Behind the motor of a robot joint, this part carries the sensors and the brake solenoid. Angles count from the side port. It rests on three pillars at radius 46 (42°, 162°, 282°), with Ø8 spigots 1 mm long and M4 screws. On the axis it holds a 17 × 26 × 5 bearing. The solenoid's M16×1 barrel, with a 1 mm flat, stands at radius 35, 210°, and must not turn; its pin takes 136 N sideways. Two read heads, one below at 90° and one above at 110°, each need two M2 screws 13 mm apart, 26.5 mm out. Above stand a circuit board on three M3 spacers (radius 47, from 30°) and a 16 × 28 heat block (radius 34.5, 310°) that sheds 12 W; its long side lies across the radius, and so do its two M3 threads, 16 mm apart. Wires pass the rim at 0°, 100° and 245°, and 7 mm hexagon posts at radius 49.5 (60°, 180°, 300°). The room is Ø110. Yearly need: 4,500.

Twelve watts have to leave through this plate and its pillars, so it is aluminium, 6061, turned and then milled. A disc of Ø104 and 4 mm leaves 3 mm all round in the room.

The bearing is 5 mm wide, more than the plate. A boss of Ø31 therefore stands 2 mm out below, with a lip of Ø23 under the outer ring, and the bearing ends flush on top. Its seat is 26.02 mm, for bonding.

The solenoid stands in a D-shaped cut-out of Ø16.1, whose flat keeps it from turning. The pin's 136 N goes into the pillars through three spot faces of Ø8, 1.2 mm deep, so the spigots take it in shear and not the screws.

Six round-ended notches open to the rim: three for wires and three for the posts. Because they are open, a wired plug can go in from the side. The heat block is screwed from below through two 3.4 mm holes.

The model, in CadQuery:

```python
"""Bridge large."""

import math
import cadquery as cq

CLEAR = {2: 2.4, 2.5: 2.9, 3: 3.4, 4: 4.5, 5: 5.5, 6: 6.6, 10: 11}
BEARING_PLAY = 0.02
EDGE = 0.4

tube_bearing = (17, 26, 5)
pin_r = 35
solenoid = 16
reader_r, spacer_r, bridge_t, disc = 19.5, 47, 4, 104
pillar_spigot, pillar_r, pillar_angle, pillar_screw = 8, 46, 42, 4
notches = [(0, 50, 18), (100, 52, 16), (245, 48, 12), (60, 49.5, 11), (180, 49.5, 11), (300, 49.5, 11)]  # angle, radius, width

SPACER_ANGLE = 30
SOLENOID_ANGLE = 210
LOWER_READER_ANGLE = 90
UPPER_READER_ANGLE = 110
PILLAR_SEAT = 1.2
SINK_ANGLE, SINK_R, SINK_SCREW_PITCH = 310, 34.5, 16
READER_HOLE_X, READER_HOLE_Y = 7, 6.5
SOLENOID_FLAT = 1
SOLENOID_CORNER = 2
SOLENOID_PLAY = 0.1


def polar(r, degrees):
    return r * math.cos(math.radians(degrees)), r * math.sin(math.radians(degrees))


def circle_of(r, count, start):
    """Evenly spaced points from a start angle."""
    return [polar(r, start + n * 360 / count) for n in range(count)]


def top(angle=0):
    """The bridge's top plane, with its x axis turned to an angle."""
    return cq.Workplane("XY", origin=(0, 0, bridge_t)).transformed(rotate=(0, 0, angle))


def bridge_outline():
    """The half section as (radius, z) points."""
    _, outer, width = tube_bearing
    seat = bridge_t - width
    bottom = seat - 1
    lip, hub, rim = (outer - 3) / 2, (outer + 5) / 2, disc / 2
    bore = (outer + BEARING_PLAY) / 2
    return [
        (lip, bottom + 0.2), (lip + 0.2, bottom),
        (hub - EDGE, bottom), (hub, bottom + EDGE),
        (hub, 0),
        (rim - EDGE, 0), (rim, EDGE),
        (rim, bridge_t - EDGE), (rim - EDGE, bridge_t),
        (bore + EDGE, bridge_t), (bore, bridge_t - EDGE),
        (bore, seat), (lip, seat),
    ]


def solenoid_cut_out():
    """The panel cut-out for a solenoid's M16x1 thread, with its flat toward +x."""
    r = (solenoid + SOLENOID_PLAY) / 2
    flat = (
        cq.Workplane("XY")
        .box(2 * r, 4 * r, bridge_t, centered=(False, True, False))
        .translate((r - SOLENOID_FLAT, 0, 0))
    )
    return (
        cq.Workplane("XY")
        .circle(r)
        .extrude(bridge_t)
        .cut(flat)
        .edges("|Z and >X")
        .fillet(SOLENOID_CORNER)
    )


part = cq.Workplane("XZ").polyline(bridge_outline()).close().revolve(360, (0, 0, 0), (0, 1, 0))

# Slots out through the rim; their round inner ends are centred on radius r
for angle, r, width in notches:
    part = part.copyWorkplane(top(angle)).pushPoints([(r + 20, 0)]).slot2D(40 + width, width).cutBlind(-bridge_t)

part = part.cut(solenoid_cut_out().translate((pin_r, 0, 0)).rotate((0, 0, 0), (0, 0, 1), SOLENOID_ANGLE))

# Pillar and spacer screws
pillar_spots = circle_of(pillar_r, 3, pillar_angle)
part = part.copyWorkplane(top()).pushPoints(pillar_spots).hole(CLEAR[pillar_screw])
part = part.copyWorkplane(top()).pushPoints(circle_of(spacer_r, 3, SPACER_ANGLE)).hole(3)

# The motor's read head hangs under the bridge; the output's stands on it
reader_screws = [(reader_r + READER_HOLE_X, y) for y in (-READER_HOLE_Y, READER_HOLE_Y)]
for angle in (LOWER_READER_ANGLE, UPPER_READER_ANGLE):
    part = part.copyWorkplane(top(angle)).pushPoints(reader_screws).hole(2)

# Heat sink screws
sink_spots = [(SINK_R, y) for y in (-SINK_SCREW_PITCH / 2, SINK_SCREW_PITCH / 2)]
part = part.copyWorkplane(top(SINK_ANGLE)).pushPoints(sink_spots).hole(CLEAR[3])

# The spot faces that locate the pillars' spigots
part = (
    part.copyWorkplane(cq.Workplane("XY"))
    .pushPoints(pillar_spots)
    .circle(pillar_spigot / 2)
    .cutBlind(PILLAR_SEAT)
)

result = part
```
